An upright wall separates a 13.8 kV switch from the cable compartments of a substation. Places are given as distance from the partition / height above the floor, in mm.

- It joins the floor, the partition and, behind it, two uprights 30 wide and 1887 high at 132 and 702, which carry the switch.
- The end frame's inner face is at 1052. Its rails, 5 thick, reach in to 1007 at heights 2.5, 662.5 and 1621.5.
- Live bars cross above. Their support, an angle, lies against the face away from the uprights, from 1779 to 1899, and passes on 1850 N along the wall in a fault.
- Four insulators on M12 bolts: 337, 497, 657 and 817 / 677.
- Insulating screen, M6: 57, 777 and 937 / 1867.
- Heater, M6: 215 and 569 / 77.
- Cable grommet for a 25 hole: 257 / 162.
- Earth bar, 50 × 6, lying flat: 887 / 39.
- 40 a year.

An earthed steel wall keeps a fault in the switch away from the cables, and it braces the switch's uprights. One flat sheet does both, so I laser cut it from 3 mm S235 and weld it in.

It is 1052 long and 1887 high. The live bars cross above the top edge, so no steel closes round a single phase. Three notches, 46 deep, let the end rails in with 1 mm to spare.

The insulators get 13.5 mm clearance holes. Screen and heater screw into five M6 threads, which have three turns in this sheet. The earth bar passes a slot of 54 × 10, with 2 mm all round.

The fault force doesn't decide the thickness: at the weakest level (1052 − 54) × 3 = 2990 mm² remain, and 1850 N gives 0.6 MPa of shear.

The part in CadQuery (millimetres):

```python
"""Mid wall. x = 0 lies 527 from the partition, y = 0 lies 1142 above the floor, and z = 0 is the face on the uprights."""

import cadquery as cq

LENGTH = 3660
HEIGHT = 2290
ROOM = 2600  # the transformer's share of the length
SHEET = 3
SKID_H = 260
FLOOR, EAVES = SKID_H + SHEET, SKID_H + HEIGHT - SHEET
WALL_H, WALL_MID = EAVES - FLOOR, (EAVES + FLOOR) / 2
BAY_START = ROOM + SHEET
BAY_MID = (ROOM + LENGTH) / 2
RAIL_LEG = 50
RAIL_T = 5
END_RAIL_BOLT = 42
MID_PANEL_H = 912
SEAM_BOLT = 16
SEAM_BOLT_Y, SILL_BOLT_Y = MID_PANEL_H / 2 - SEAM_BOLT, WALL_H / 2 - END_RAIL_BOLT
BAR_W = 50
BAR_T = 6
SWITCH_Z = 1650
BASE_Y = (-80, 500)
MID_WALL_TOP = SWITCH_Z + BASE_Y[1]
OUTGOING_Z = 940
FLOOR_GLANDS = [(k - 1.5) * 160 for k in range(4)]
EXIT_Y = 3180
OUTGOING_Y = [EXIT_Y + y for y in FLOOR_GLANDS]
SCREEN_BOLTS = (-470, 250, 410)
BOSS_H = 30
SHIELD_BAR, SHIELD_BOLTS = (570, LENGTH - 300), [(0, -130), (0, 130)]  # earths the cables' screens
EARTH_LINK_Y, EARTH_LINK_Z = SHIELD_BAR[1] + SHIELD_BOLTS[1][1], FLOOR + BOSS_H + BAR_T  # the earth bus passes the mid wall here
EARTH_SLOT = (BAR_W + 4, BAR_T + 4)
CONTROL_Y, CONTROL_Z = 2870, 560
GROMMET_D, HEATER_GROMMET = 25, (-10, -135)  # the grommet's place, from CONTROL_Y and CONTROL_Z
HEATER_AT = (HEATER_GROMMET[0], -220)
HEATER_BOLTS = (-42, 312)
CLEAR = {5: 5.5, 6: 6.6, 8: 9, 10: 11, 12: 13.5, 16: 17.5, 20: 22}  # clearance holes
BOTH = (-1, 1)


def end_rail_levels():
    """Each end rail's heel above y = 0, and 1 where its leg hangs down."""
    return [(end * (y + END_RAIL_BOLT), end) for end in BOTH for y in (SILL_BOLT_Y, SEAM_BOLT_Y)]


far = LENGTH - BAY_MID
left, bottom = BAY_START - BAY_MID, -WALL_H / 2
control_x, control_y = CONTROL_Y - BAY_MID, CONTROL_Z - WALL_MID

result = (
    cq.Workplane("XY", origin=(left, bottom, 0))
    .box(far - RAIL_T - left, MID_WALL_TOP - WALL_MID - bottom, SHEET, centered=False)
    .faces(">Z")
    .workplane(origin=(0, 0, 0))
    .pushPoints([(far, heel - hang * RAIL_T / 2) for heel, hang in end_rail_levels()])
    .rect(2 * RAIL_LEG + 2, RAIL_T + 2)
    .cutThruAll()
    .pushPoints([(y - BAY_MID, OUTGOING_Z - WALL_MID) for y in OUTGOING_Y])
    .hole(CLEAR[12])
    .pushPoints([(x, MID_WALL_TOP - 20 - WALL_MID) for x in SCREEN_BOLTS])
    .hole(6)
    .pushPoints([(EARTH_LINK_Y - BAY_MID, EARTH_LINK_Z + BAR_T / 2 - WALL_MID)])
    .rect(*EARTH_SLOT)
    .cutThruAll()
    .pushPoints([(control_x + HEATER_AT[0] + x, control_y + HEATER_AT[1]) for x in HEATER_BOLTS])
    .hole(6)
    .pushPoints([(control_x + HEATER_GROMMET[0], control_y + HEATER_GROMMET[1])])
    .hole(GROMMET_D)
)
```
